The handle of a large steel wrench needs a soft cover for wet gloves and cold hands. Distances run along the handle from the centre of its hanging hole.

- The handle is chrome-plated steel, 13 mm thick, with 7° of draft on its sides. It is 48 mm wide at its round end, 24 mm beyond the hole, and narrows to about 40 mm some 390 mm the other way, where it widens and thickens into the head.
- The hole in the steel is 26 mm across; the tool hangs on an 18 mm peg.
- A thumb opening in the head crosses the centre line at 450 mm, its edge 22.5° off square. Keep clear of it.
- Over the cover, at most 60 x 20 mm where the hand holds.
- It must not slide off or twist under a 400 N pull.
- Rain, mud, oil. 20,000 a year at low cost.

A soft skin that can't slip is easiest to get by moulding it in place, so the grip is TPE injected round the finished handle. The skin is nominally 2 mm thick, which makes 52 x 17 mm at the widest held part. It runs through the 26 mm eye as a closed lining and leaves a 22 mm hole. This ring locks the grip lengthwise without relying on a bond to chrome.

The steel has to be held in the mould. Eight 4 mm pins carry it from below, and a pair of 5 mm pins clamps its flats 24 mm from the eye's centre, about 6 mm clear of the eye's rounded edge so that the lining stays whole. All of them leave round holes. The upper wall is 2.2 mm and the lower 1.8 mm, so the melt leads on top and presses the handle onto its pins.

Outer edges are rounded to 4.5 mm for the hand, and the end at the neck to 0.8 mm.

The model, in FreeCAD:

```python
"""Grip.

The origin lies in the wrench's head, not at the hanging hole; z runs up from the forging's parting plane.
The handle's centre line starts at x = 31, y = 0 and leans 22.5 degrees from y toward x. Places along it count
from there, so the hole's centre is at 516, which is x = 228.5, y = 476.7.
"""

import math

import FreeCAD as App
import Part
from FreeCAD import Vector

DRAFT, EDGE_R, CROWN_R = 7, 2, 12
CLEAR = 16  # above the thickest section
MILL_STOCK = 1
FACE_STOCK = 3  # left on the head's front for milling; the handle is not milled
HEAD_X = 99.5
FRONT_HALF, TAPER = 12, 4.5  # the ground faces: half the thickness at y = 0, and their slope
RIDGE_Y = 22  # the thickest line of the forging
FIXED_BACK = Vector(-33.5, 22, 0)
HANDLE_ANGLE, HANDLE_X = 22.5, 31
NECK_W, END_W, HANDLE_HALF = 39.5, 48, 6.5  # the steel under the grip
SHOULDER_AT, SHOULDER_R, NECK_AT, NECK_R = 81, 110, 108, 110
FLAT_Y = 110  # here the head has thinned to the handle
EYE_AT, EYE_D = 516, 26
GRIP_Y, GRIP_WALL, GRIP_R, GRIP_LIP = 64, 2, 4.5, 0.8
REST_D, REST_ACROSS, REST_AT, CLAMP_D, CLAMP_AT = 4, 12, range(150, 500, 100), 5, EYE_AT - 24
GRIP_RISE = 0.2  # the upper wall is the thicker, so the melt leads there and presses the handle on the pins
PIN_Y = 43  # the worm's pin in the head; the plan starts here, short of the grip
HANDLE = App.Placement(Vector(HANDLE_X, 0, 0), App.Rotation(Vector(0, 0, 1), -HANDLE_ANGLE))


def slope(angle):
    return math.tan(math.radians(angle))


def on_handle(across, along, z=0):
    return HANDLE.multVec(Vector(across, along, z))


def forged_half(y):
    """Half the thickness over the tapered faces as forged."""
    return FRONT_HALF + MILL_STOCK + y * slope(TAPER)


def with_mirrored(half):
    return half.fuse(half.mirror(Vector(0, 0, 0), Vector(0, 0, 1)))


def outline(corners, grow):
    """A counterclockwise outline with rounded corners, its sides moved outward."""
    points = [point for point, _ in corners]
    moved = []
    for i, (_, radius) in enumerate(corners):
        into = (points[i] - points[i - 1]).normalize()
        out = (points[(i + 1) % len(points)] - points[i]).normalize()
        along = into + out
        point = points[i] + Vector(along.y, -along.x, 0) * (grow / (1 + into.dot(out)))
        if radius:
            radius += math.copysign(1, into.cross(out).z) * grow
            half_turn = into.getAngle(out) / 2
            reach = radius * math.tan(half_turn)
            middle = point + (out - into).normalize() * (radius / math.cos(half_turn) - radius)
            moved.append((point - into * reach, middle, point + out * reach))
        else:
            moved.append((point, None, point))
    edges = []
    for i, (start, middle, end) in enumerate(moved):
        if middle is not None:
            edges.append(Part.Arc(start, middle, end).toShape())
        edges.append(Part.LineSegment(end, moved[(i + 1) % len(moved)][0]).toShape())
    return Part.Wire(edges)


def body_plan(grow=0):
    """The plan of the handle and the near part of the head, from y = PIN_Y on."""
    def at_pin(foot, corner):
        return Vector(foot.x + (PIN_Y - foot.y) * (corner.x - foot.x) / (corner.y - foot.y), PIN_Y, 0)

    end, end_r = EYE_AT + END_W / 2, END_W / 2 - 0.5
    neck, shoulder = on_handle(NECK_W / 2, NECK_AT), on_handle(-NECK_W / 2, SHOULDER_AT)
    return outline([
        (at_pin(Vector(HEAD_X, -FACE_STOCK, 0), neck), 0), (neck, NECK_R),
        (on_handle(END_W / 2, end), end_r), (on_handle(-END_W / 2, end), end_r),
        (shoulder, SHOULDER_R), (at_pin(FIXED_BACK, shoulder), 0)], grow)


def body_side(skin=0):
    back, flat = EYE_AT + END_W, HANDLE_HALF + skin
    ridge = forged_half(RIDGE_Y) + skin
    bend = math.atan2(ridge - flat, FLAT_Y - RIDGE_Y)
    radius = (FLAT_Y - RIDGE_Y) / math.sin(2 * bend)
    middle = (FLAT_Y - radius * math.sin(bend), flat + radius * (1 - math.cos(bend)))
    sides = Part.makePolygon([
        Vector(-EYE_AT, y, z)
        for y, z in ((RIDGE_Y, ridge), (RIDGE_Y, 0), (back, 0), (back, flat), (FLAT_Y, flat))])
    arc = Part.Arc(Vector(-EYE_AT, FLAT_Y, flat), Vector(-EYE_AT, *middle), Vector(-EYE_AT, RIDGE_Y, ridge))
    return Part.Face(Part.Wire(sides.Edges + [arc.toShape()])).extrude(Vector(2 * EYE_AT, 0, 0))


def drafted(skin, radius):
    """The half above the parting: a plan with draft and a crowned flank, as high as the side view, with a rounded rim."""
    top = body_plan(skin - CLEAR * slope(DRAFT)).translated(Vector(0, 0, CLEAR))
    half = Part.makeLoft([body_plan(skin), top], True, True).common(body_side(skin))

    def on_rim(edge):
        center = edge.CenterOfMass
        return center.z > HANDLE_HALF + skin - 0.01 and abs(center.y - FLAT_Y) > 0.01

    half = half.makeFillet(radius, [edge for edge in half.Edges if on_rim(edge)])
    whole = with_mirrored(half)
    whole = whole.makeFillet(CROWN_R, [edge for edge in whole.Edges if abs(edge.CenterOfMass.z) < 0.01])
    return whole.common(Part.makeBox(4 * EYE_AT, 4 * EYE_AT, CLEAR, Vector(-2 * EYE_AT, -2 * EYE_AT, 0)))


def with_eye(half, diameter, radius):
    """The hanging hole, with draft and a rounded mouth."""
    eye = Part.makeCone(diameter / 2, diameter / 2 + CLEAR * slope(DRAFT), CLEAR, on_handle(0, EYE_AT))
    half = half.cut(eye)
    above = on_handle(0, EYE_AT, CLEAR)
    mouth = min(half.Edges, key=lambda edge: (edge.CenterOfMass - above).Length)
    return half.makeFillet(radius, [mouth])


def body_forging():
    return with_mirrored(with_eye(drafted(0, EDGE_R), EYE_D, EDGE_R)).removeSplitter()


def grip_outside():
    half = with_eye(drafted(GRIP_WALL, GRIP_R), EYE_D - 2 * GRIP_WALL, EDGE_R + GRIP_WALL)
    half = half.common(Part.makeBox(EYE_AT, EYE_AT, CLEAR, Vector(0, GRIP_Y, 0)))
    front = min(half.Faces, key=lambda face: face.CenterOfMass.y)
    half = half.makeFillet(GRIP_LIP, [edge for edge in front.Edges if edge.CenterOfMass.z > 0.01])
    outside = with_mirrored(half).removeSplitter()
    rests = [
        Part.makeCylinder(REST_D / 2, CLEAR, on_handle(side * REST_ACROSS, along, -CLEAR))
        for along in REST_AT for side in (-1, 1)
    ]
    clamp = Part.makeCylinder(CLAMP_D / 2, 2 * CLEAR, on_handle(0, CLAMP_AT, -CLEAR))
    return outside.translated(Vector(0, 0, GRIP_RISE)).cut(rests + [clamp])


result = grip_outside().cut(body_forging())
Part.show(result)
```
